- Holds a robot's front caster wheel and swivels freely under its nose.
- Datum: swivel axis and the floor.
- Well in the chassis: round at the front with a 22.3 mm radius, its flat roof 36.5 mm above the floor. The floor pan's underside is at 10 mm; only the wheel may stand below it.
- Steel stem, 4 mm, down the swivel axis to 29.7 mm; it turns in a 16 mm long bore above the roof.
- Wheel: 28 mm across, 10 mm wide, on a 2 x 16 mm steel axle at 14 mm height, 5 mm off the swivel axis.
- Load: 4.8 N upward in normal running; 16 N horizontally at the axle on a 10 mm sill.
- Swivel friction must stay well below the floor's turning effect, about 1.5 N mm per newton of load. Silicone grease is allowed.
- Hair, grit, damp. Yearly need: 100,000.

Low swivel friction is the hard demand. The fork bears on the roof through a land only 5.6 mm across. With grease at a friction of 0.15, land and stem bore together take 0.15 x 2.4 + 2 x 0.15 x 2 x 5/16 = 0.55 N mm per newton, about a third of what the floor gives.

I mould it in PA6, which slides well and grips pressed steel pins; both bores are 0.08 mm under their pins. The body is an upturned cup, 43 mm across, that leaves at least 0.7 mm in the well and ends 0.5 mm above the pan's underside. Two cheeks, 2.8 mm thick and about 10 mm long, hold the axle and leave about 0.4 to 0.6 mm beside the wheel. On a sill each sees 8 x 15.3 = 122 N mm, only 2.4 MPa. Holes of 3 mm through the cup's wall let the axle in from the side.

The model, in CadQuery:

```python
"""Caster fork."""

import cadquery as cq

TALL_DRAFT = 0.6  # upright walls lean by so much
SKIN = 2
NYLON_PRESS = 0.08  # interference of a pin in nylon, which gives more
UNDER = 10  # ground clearance
GEAR_PIN = 2
CASTER_WELL = 22.3
CASTER_ROOF = 36.5
CASTER_R, CASTER_WIDE, CASTER_TRAIL, STEM_D = 14, 10, 5, 4
THRUST_R = 2.8  # the narrow land that the fork swivels on; land and stem take silicone grease

FORK_LOW, FORK_ROOF = UNDER + 0.5, 2 * CASTER_R + 1.3  # only the wheel stands below the floor pan

cup, cheek = CASTER_WELL - 0.8, CASTER_WIDE / 2 + 0.4

fork = (
    cq.Workplane("XZ")
    .polyline([
        (0, FORK_ROOF),
        (cup - 2.1, FORK_ROOF),
        (cup - 1.8, FORK_LOW),
        (cup, FORK_LOW),
        (cup - 0.3, FORK_ROOF + SKIN),
        (4.6, FORK_ROOF + SKIN),
        (4.4, CASTER_ROOF - 0.5),
        (THRUST_R, CASTER_ROOF),
        (0, CASTER_ROOF),
    ])
    .close()
    .revolve(360, (0, 0, 0), (0, 1, 0))
)
for edge_r, radius in ((cup - 2.1, 2), (cup - 0.3, 3.5), (4.6, 1)):
    fork = fork.edges("%CIRCLE").filter(lambda e: abs(e.radius() - edge_r) < 1e-3).fillet(radius)

cheeks = (
    cq.Workplane("XY", origin=(0, 0, FORK_ROOF))
    .pushPoints([(side * (cheek + 1.4), (CASTER_TRAIL + 3.5) / 2) for side in (1, -1)])
    .rect(2.8, CASTER_TRAIL + 5.5)
    .extrude(FORK_LOW - FORK_ROOF, taper=TALL_DRAFT)
)
stem = (
    cq.Workplane("XY", origin=(0, 0, FORK_ROOF))
    .circle((STEM_D - NYLON_PRESS) / 2)
    .extrude(CASTER_ROOF - FORK_ROOF)
)
pin = (
    cq.Workplane("YZ", origin=(-cheek - 3, CASTER_TRAIL, CASTER_R))
    .circle((GEAR_PIN - NYLON_PRESS) / 2)
    .extrude(2 * (cheek + 3))
)
fork = fork.union(cheeks).cut(stem).cut(pin)
for side in (1, -1):
    fork = fork.cut(
        cq.Workplane("YZ", origin=(side * 12, CASTER_TRAIL, CASTER_R))
        .circle(3 / 2)
        .extrude(side * (CASTER_WELL - 12))
    )

result = fork
```
